A lifting cover on a bench cabinet has a formed ABS skin, and this part closes its back and ties it to two friction hinges. Taken from the centreline and the bench, the skin is 307 mm wide inside at 400 mm and 168 mm at 564 mm, with screw blocks 136 mm out at 427 mm and 97 mm out at 517 mm on both sides; the hinges turn at 567.5 mm, are 38 mm long and take M3 screws 34 and 56 mm out at 557 mm, and two stick-on bumpers near the lower corners rest on the cabinet. The hinges hold 0.5 N m together, of which skin and fittings use about 0.2 with the cover level, and a hand may push the open cover against its stops with 30 N at the lower edge, 170 mm from the axis; 250 a year, at 10 to 40 °C.

Two demands pull against each other: light enough for the hinges, stiff enough for a push past their stops.

The push gives 30 x 170 / 2 = 2,550 N mm a hinge. Over the hinge's 38 mm, less two 4.2 mm holes, 2 mm sheet sees 2,550 / (29.6 x 2² / 6) = 129 MPa, and 5052-H32 yields near 195. At 1.5 mm it would be 230 MPa and bend.

In aluminium the plate weighs 38,000 mm² x 2 mm x 2.68 g/cm³ = 0.20 kg, with its centre 93 mm from the axis: 0.19 N m. Skin and liner then need about 0.39 of the 0.5 N m. Even 1.2 mm steel would need 0.33 for the plate alone, and the cover would sink.

It is laser cut flat and powder coated. The outline leaves 1 mm to the skin, and 4 mm holes for 2.9 mm screws let the ABS swell and shrink. Clinch nuts take the hinge screws, since the skin hides the far side.

CAD program (build123d, mm):

```python
"""Cover liner."""

from math import radians, tan
from build123d import *

clinch3 = 4.2
half = 203
shoulder = 285
roof = 564
lean = 23
overhang = 2
wall = 2.4
cover_rim = (398, roof + overhang, 7, 16)
liner_play, block_screw, block_hole = 1, 8.5, 4  # room for the ABS to shrink and swell on the aluminium
cover_liner_t = 2  # takes a hand's push against the hinges' stops
knuckle = 3.5
cover_hinges = (-45, 45)
leaf_holes = (-11, 11)
liner_hole = 10.5


def edge_x(height, width=half):
    """Half the width at a height."""
    return width - max(height - shoulder, 0) * tan(radians(lean))


def rounded(corners, inset=0):
    """A polygon of (x, y, corner radius)."""
    with BuildSketch() as shape:
        Polygon(*[c[:2] for c in corners], align=None)
        for x, y, *radius in corners:
            if any(radius):
                fillet(shape.vertices().sort_by_distance((x, y, 0))[0], radius[0])
        if inset:
            offset(amount=-inset, kind=Kind.INTERSECTION)
    return shape.sketch


def mirrored(corners, inset=0):
    """The same from its right half."""
    return rounded([*corners, *[(-x, *rest) for x, *rest in reversed(corners)]], inset)


def gable(low, high, low_r=0, high_r=0, inset=0, width=half, knee_r=3):
    """The cabinet's outline between two heights."""
    knee = [(width, shoulder, knee_r)] if low < shoulder < high else []
    return mirrored([(edge_x(low, width), low, low_r), *knee, (edge_x(high, width), high, high_r)], inset)


def rim(sizes, inset=0):
    return gable(*sizes, inset, half + overhang, 20)


def holes(d, places, mode=Mode.SUBTRACT):
    with Locations(*places):
        Circle(d / 2, mode=mode)


def on_rim(*places):
    """Blocks at (x, height, the way inward) on a shell's right half, and their twins."""
    return [Pos(s * x, h) * Rot(Z=90 + s * (a - 90)) for s in (-1, 1) for x, h, a in places]


on_slope = lambda height: (edge_x(height) + overhang, height, 180 + lean)
cover_blocks = on_rim(on_slope(430), on_slope(520))

with BuildPart() as liner:
    with BuildSketch():
        add(rim(cover_rim, wall + liner_play))
        holes(block_hole, [p * Pos(block_screw, 0) for p in cover_blocks])
        holes(clinch3, [(x + dx, roof + knuckle - liner_hole) for x in cover_hinges for dx in leaf_holes])
    extrude(amount=cover_liner_t)

result = liner.part
```
